- What it does: carries one hinge pin of a tilting sheet holder on the side of a floor-cleaning beam.
- Datum: the beam's side face, at floor level.
- The beam's side is two 20 x 20 mm slotted rails, centred 30 and 100 mm up, with 6 mm slots that take M4 nuts.
- The pin is 6 x 20 mm and lies along the beam, 23 mm out and 42 mm up. Half its length must stand free toward the front, for a finger 8 mm thick.
- The holder tilts 25 degrees. A radius of 15 mm round the pin is free of it.
- Load: the holder's 7 N, and up to 40 N toward the beam if the sheet hits something.
- Wet floor, detergent.
- A year's need is two.

The pin sits low and 23 mm out, while the two rails are 70 mm apart. A plate with one triangular rib joins these points directly. Two pieces a year don't justify a tool, and a milled one would waste most of its block, so it is sintered from PA12 powder, which also stands water.

The plate is 6 mm thick, 26 mm wide and 90 mm high, and spans both rails. The rib is 10 mm thick and narrows to a boss of 9 mm radius round the pin, well inside the free 15 mm. It leaves the other half of the 20 mm pin standing out for the finger. A push of 40 N presses the rib against the rails, which is its strong direction.

The rib stands at one edge, so the two 4.5 mm screw holes lie beside it, where a key has a straight way in. The pin's hole is reamed to 6 mm after printing.

The model, in build123d:

```python
"""Pivot."""

import math
from build123d import *

RIGHT, LEFT, REAR, FRONT, UP, DOWN = (Vector(v) for v in [(1, 0, 0), (-1, 0, 0), (0, 1, 0), (0, -1, 0), (0, 0, 1), (0, 0, -1)])
UNDER = (Align.CENTER, Align.CENTER, Align.MAX)
BAR = 20
BAR_OUT = 40
BAR_Z = (30, 100)
PLATE_GRIP, SIDE_X = 6, BAR_OUT + BAR / 2
TILT_X, TILT_Z = 73, 42
PIVOT_W = 26
PIVOT_RIB = 10
PIVOT_SCREW = 18
DOWEL_D = 6
CLEAR = {3: 3.4, 4: 4.5, 5: 5.5, 6: 6.6, 8: 9}


def at(x, y, z, up=UP, along=None):
    """A place whose own z points along up, and whose own x along along."""
    return Location(Plane((x, y, z), x_dir=along or (REAR if abs(up.X) > 0.9 else RIGHT), z_dir=up))


def bore(d, depth):
    Cylinder(d / 2, depth, align=UNDER, mode=Mode.SUBTRACT)


def wrap(wheels, grow=0):
    """The outline of a taut band round wheels (x, y, radius), taken anticlockwise."""
    runs = []
    for (x0, y0, r0), (x1, y1, r1) in zip(wheels, wheels[1:] + wheels[:1]):
        turn = math.atan2(y1 - y0, x1 - x0) - math.acos((r0 - r1) / math.hypot(x1 - x0, y1 - y0))
        out = Vector(math.cos(turn), math.sin(turn))
        runs.append((Vector(x0, y0) + out * (r0 + grow), Vector(x1, y1) + out * (r1 + grow)))
    with BuildSketch() as outline:
        with BuildLine():
            for (start, end), (onward, _) in zip(runs, runs[1:] + runs[:1]):
                Line(start, end)
                TangentArc(end, onward, tangent=end - start)
        make_face()
    return outline.sketch


low, high, out = BAR_Z[0] - BAR / 2, BAR_Z[1] + BAR / 2, TILT_X - SIDE_X
with BuildPart() as pivot:
    with Locations((0, 0, low)):
        Box(PLATE_GRIP, PIVOT_W, high - low, align=(Align.MIN, Align.MIN, Align.MIN))
    extrude(Plane.XZ * wrap([(3, low + 3, 3), (out, TILT_Z, 9), (3, high - 3, 3)]), amount=-PIVOT_RIB)
    with Locations(at(out, 0, TILT_Z, FRONT)):
        bore(DOWEL_D, PIVOT_RIB)
    with Locations(*[at(PLATE_GRIP, PIVOT_SCREW, z, RIGHT) for z in BAR_Z]):
        bore(CLEAR[4], PLATE_GRIP)

result = pivot.part
```
